Needed: 60,000 fixed axles a year, two for each tracked pool cleaner. Each carries a plastic rear wheel on the side of a plastic chassis and keeps it from coming off.

Measured outward from the chassis wall's inner face:
- a plain 8.1 mm hole runs through wall and boss, from 0 to 20.8 mm;
- the wheel's hub, bore 8.2 mm and 13.3 mm across its outer end, lies from 21.1 to 37.1 mm;
- the wheel's cap leaves an 18 mm hole round the axle's outer end, where it can be seen.

The wheel turns at 40 rpm. Track and gear together pull across the axle with up to 200 N, taken at 28.1 mm. Everything is under chlorinated or salt water. The axle goes in from outside, and there is room behind the wall to secure it.

Chlorinated and salt water call for 316. At this number the axle is headed from wire, which forms the head without cutting.

The shank is 8 mm. The load acts 7.3 mm beyond the boss, so bending is 200 × 7.3 = 1,460 N mm, or 29 MPa. A 15 mm head, 2.5 mm high, covers the hub's end and shows through the cap's hole. Its underside stands 37.4 mm from the wall's inner face, which leaves the hub free to turn.

Behind the wall a standard 7 mm E-clip holds the axle. Its groove is rolled in, 0.94 mm wide for a 0.9 mm clip, with its outer flank 0.1 mm clear of the wall. About 2.9 mm of shank remains beyond the groove to back the clip. The tip has a 0.6 mm chamfer to find the holes. The axle is blackened because its head shows.

The model, in CadQuery:

```python
"""Rear axle. z runs outward from the underside of the head; the chassis wall's inner face lies at z = -37.4."""

import math
import cadquery as cq

DRAFT = 0.7
SLOPE = math.tan(math.radians(DRAFT))
PLAY = 0.3
TRACK_Y = 106
TOOTH_PITCH = 5.1
REAR_TEETH = 63
BAND_T = 2.2
LUG_H = 3
PITCH_LINE = BAND_T / 2
REAR_R = REAR_TEETH * TOOTH_PITCH / math.tau - PITCH_LINE
REAR_Z = REAR_R + BAND_T + LUG_H
HUB_END = 28
AXLE_D = 8
AXLE_HEAD_D = 15
AXLE_HEAD_H = 2.5
CLIP_D = 7
CLIP_GROOVE_W = 0.94
FLOOR_Z = 12
SIDE_IN = 96.5

AXLE_L = TRACK_Y + HUB_END + PLAY - SIDE_IN + 3.5
AXLE_GROOVE = SIDE_IN + (REAR_Z - FLOOR_Z) * SLOPE * 0.8 - 0.1 - TRACK_Y - HUB_END - PLAY  # the groove's outer flank

axle = (
    cq.Workplane("XZ")
    .moveTo(0, -AXLE_L)
    .lineTo(AXLE_D / 2 - 0.6, -AXLE_L)
    .lineTo(AXLE_D / 2, 0.6 - AXLE_L)
    .lineTo(AXLE_D / 2, 0)
    .lineTo(AXLE_HEAD_D / 2 - 0.4, 0)
    .tangentArcPoint((AXLE_HEAD_D / 2, 0.4), relative=False)
    .lineTo(AXLE_HEAD_D / 2, AXLE_HEAD_H - 0.8)
    .tangentArcPoint((AXLE_HEAD_D / 2 - 0.8, AXLE_HEAD_H), relative=False)
    .lineTo(0, AXLE_HEAD_H)
    .close()
    .revolve(360, (0, 0), (0, 1))
)

clip_groove = (
    cq.Workplane("XZ")
    .moveTo(CLIP_D / 2, AXLE_GROOVE - CLIP_GROOVE_W)
    .rect(AXLE_D - CLIP_D / 2, CLIP_GROOVE_W, centered=False)
    .revolve(360, (0, 0), (0, 1))
)

result = axle.cut(clip_groove)
```
